- Turns a 10 mm wide HTD 3M belt back at the far end of a linear axis; one turn passes 96 mm of belt.
- Datum: belt centre plane.
- Runs on two ball bearings, 8 x 16 x 5 mm, centred on the datum with 4 mm between them. Their inner rings stand still and their outer rings turn with the pulley.
- Retaining clips, 12 mm across, start 8.15 mm either side of the datum and must not be touched.
- Two guide discs, 34 mm outside, 24.2 mm bore and 1 mm thick, are to be fixed to the pulley, inner faces 11 mm apart.
- Radial load up to 470 N at 625 rpm; dry, light dust.
- 400 pieces a year.

Because the outer rings turn under a load of fixed direction, they would creep in a loose bore. The seats are therefore 15.986 mm, a 0.014 mm press on the 16 mm rings. A rib 4 mm wide with a 14 mm bore sets the distance between the bearings and touches only their outer rings.

The pulley starts as 6061-T6 bar with 32 teeth, which is sawn and turned, so teeth are not cut piece by piece. Tip diameter is 29.8 mm. The tooth roots lie at 13.6 mm radius, leaving 5.6 mm of metal over the bearings.

The toothed part is 11 mm wide for a 10 mm belt. Each guide disc sits on a 24 mm shoulder under a swaged rim. Overall width is 15 mm, which keeps the ends 0.65 mm from the clips.

The model, in CadQuery:

```python
"""Idler pulley."""

import math
import cadquery as cq

LEAD_IN = 0.3
N7 = 0.014
TEETH, PULLEY_D, PULLEY_W = 32, 29.8, 11
GROOVE_R, GROOVE_SINK, TIP_R = 1, 0.3, 0.3  # a groove's centre lies GROOVE_SINK under the tips
FLANGE_T = 1
FLANGE_SEAT = 24
SWAGE = 0.5
PULLEY_END = PULLEY_W / 2 + FLANGE_T + 2 * SWAGE
HUB_D = FLANGE_SEAT - 2 * SWAGE
BELT_LAND = PULLEY_D / 2
IDLER_BEARING_OUTSIDE = 16  # 688
IDLER_RIB_W, IDLER_RIB_D = 4, 14


def toothed_bar():
    """The toothed bar that the pulley is cut from."""
    # a round root that flares into the rounded tips
    half_w = GROOVE_R + TIP_R
    outer_x = GROOVE_R - GROOVE_SINK
    tip_x = TIP_R - GROOVE_SINK
    diagonal = TIP_R * math.sqrt(0.5)
    groove = (
        cq.Workplane("XY")
        .moveTo(outer_x, half_w)
        .lineTo(tip_x, half_w)
        .threePointArc((diagonal - GROOVE_SINK, half_w - diagonal), (-GROOVE_SINK, GROOVE_R))
        .threePointArc((-GROOVE_SINK - GROOVE_R, 0), (-GROOVE_SINK, -GROOVE_R))
        .threePointArc((diagonal - GROOVE_SINK, diagonal - half_w), (tip_x, -half_w))
        .lineTo(outer_x, -half_w)
        .close()
        .extrude(PULLEY_W / 2, both=True)
        .val()
    )
    grooves = (
        cq.Workplane("XY")
        .polarArray(BELT_LAND, 0, 360, TEETH)
        .eachpoint(lambda loc: groove.moved(loc))
    )
    return cq.Workplane("XY").circle(BELT_LAND).extrude(PULLEY_W / 2, both=True).cut(grooves)


def flange_seat(side):
    """(radius, z) points from the teeth outward over one flange's seat, with its rim swaged over."""
    r, z = FLANGE_SEAT / 2, PULLEY_W / 2 + FLANGE_T
    rim = [(r, z), (r + SWAGE, z), (r + SWAGE, z + SWAGE), (r - SWAGE, z + SWAGE)]
    return [(radius, side * height) for radius, height in [*rim, (HUB_D / 2, PULLEY_END)]]


hub = (
    cq.Workplane("XZ")
    .polyline([(0, -PULLEY_END), *flange_seat(-1)[::-1], *flange_seat(1), (0, PULLEY_END)])
    .close()
    .revolve(360, (0, 0, 0), (0, 1, 0))
)

bearing_d = IDLER_BEARING_OUTSIDE - N7
bearing_depth = PULLEY_END - IDLER_RIB_W / 2

result = (
    toothed_bar()
    .union(hub)
    .faces(">Z").workplane().hole(IDLER_RIB_D)
    .faces(">Z").workplane().hole(bearing_d, bearing_depth)
    .faces("<Z").workplane().hole(bearing_d, bearing_depth)
    .faces("<Z or >Z").edges(cq.selectors.RadiusNthSelector(0)).chamfer(LEAD_IN)
)
```
